- Covers the main lid of an outdoor cargo carrier, so that up to 400 kg of cargo neither slides nor scrapes the metal.
- The lid is flat, 904 × 572 mm. Datum: the middle of its rear edge, x forward.
- Sixteen screw heads, 9.5 mm across and 2.8 high: at x = 10, 231, 452, 673 and 894 with y = ±275; at x = 10, 420 and 894 with y = ±92.
- Two 32 mm finger holes at x = 66 and 826, y = 0.
- Two rubber plugs, 26 mm across and 2 high, at x = 241, y = ±248.
- The mat is glued to the lid's top face.
- Screws and plugs must come out with the mat in place. Sun, rain, mud.
- 30 a year.

Cargo must rest on the mat and never on a screw head. The heads are 2.8 mm high, so a 4 mm sheet puts them 1.2 mm below the surface, and the 2 mm plugs lie deeper still.

EPDM is chosen because it stands sun and rain and grips. At 30 a year a laser cuts the outline and every hole from sheet without a die.

The mat covers the whole lid, with 4 mm corner radii. Screw holes are 11 mm, which clears a 9.5 mm head and still leaves 4.5 mm of rubber to the edge at the end rows. The plug holes are 28 mm round a 26 mm flange, enough to get a blade under it. The finger holes match the lid's 32 mm.

A line 0.5 mm wide and 0.3 deep is engraved 19 mm inside the edge, as the seam of a hem.

CAD program (build123d, mm):

```python
"""Main mat. The origin lies 721 mm ahead of the lid's rear edge, on the mat's underside: x here is the brief's x less 721."""

from build123d import *

CUT = Mode.SUBTRACT
SIDES = (-1, 1)  # right, left
TAIL = -750
HALF_HULL = 290
TUBE_W = 25
BAY_REAR = TAIL + TUBE_W
AXLE_XS = (375, -480)
MIDDLE = sum(AXLE_XS) / 2
BULKHEAD_XS = (185, 2 * MIDDLE - 185)
LID_HALF = 286
LID_GAP = 4
LID_SCREW_IN = 10
LID_SCREW_YS = (-275, -92, 92, 275)
CROSS_BAR = (BULKHEAD_XS[1] - 25, BULKHEAD_XS[1] + 3)  # a bar under the lid; two screws enter it on its middle line
PULL_HOLE = 32
PULLS = [(245, 0), (105, 0), (-655, 0)]  # finger holes; the first lies beyond this lid and is left out
MAIN_LID = (BAY_REAR + LID_GAP, BULKHEAD_XS[0] - LID_GAP / 2)
MAT_T, MAT_HEM, MAT_SEAM = 4, 19, (0.5, 0.3)  # the seam of the pads' hem is engraved: wide, deep
JACK_T = -42
PORT_HOLE = 20  # the lid's holes under the rubber plugs
NUT_PORTS = [(x, s * (HALF_HULL + JACK_T)) for x in AXLE_XS for s in SIDES]


def lid_screws(ends, between):
    first, last = ends[0] + LID_SCREW_IN, ends[1] - LID_SCREW_IN
    along = [first + (last - first) * (k + 1) / (between + 1) for k in range(between)]
    return [(x, y) for x in (first, last) for y in LID_SCREW_YS] + [(x, s * LID_SCREW_YS[-1]) for x in along for s in SIDES]


MAIN_LID_SCREWS = lid_screws(MAIN_LID, 3) + [(sum(CROSS_BAR) / 2, y) for y in LID_SCREW_YS[1:3]]


def holes(places, d):
    """Round holes in the open sketch."""
    with Locations(*places):
        Circle(d / 2, mode=CUT)


def span(xs, ys, radius=0, mode=Mode.ADD):
    """A rectangle between two pairs of limits in the open sketch."""
    with Locations((sum(xs) / 2, sum(ys) / 2)):
        if radius:
            RectangleRounded(xs[1] - xs[0], ys[1] - ys[0], radius, mode=mode)
        else:
            Rectangle(xs[1] - xs[0], ys[1] - ys[0], mode=mode)


def lid(ends, screws, thickness, hole, port):
    with BuildPart() as cover:
        with BuildSketch():
            span(ends, (-LID_HALF, LID_HALF), 4)
            holes(screws, hole)
            for places, d in ((PULLS, PULL_HOLE), (NUT_PORTS, port)):
                holes([(x, y) for x, y in places if ends[0] < x < ends[1]], d)
        extrude(amount=thickness)
    return cover.part


def hem(ends):
    """The corners of a pad's seam."""
    return [(x, s * (LID_HALF - MAT_HEM)) for x, way in ((ends[0] + MAT_HEM, -1), (ends[1] - MAT_HEM, 1)) for s in SIDES[::way]]


ends = MAIN_LID
screws = MAIN_LID_SCREWS

with BuildPart() as pad:
    add(lid(ends, screws, MAT_T, 11, PORT_HOLE + 8))
    with BuildSketch(Plane.XY.offset(MAT_T)):
        seam = Polygon(*hem(ends), align=None, mode=Mode.PRIVATE)
        offset(seam, MAT_SEAM[0] / 2, kind=Kind.INTERSECTION)
        offset(seam, -MAT_SEAM[0] / 2, mode=CUT)
    extrude(amount=-MAT_SEAM[1], mode=CUT)

result = pad.part
```
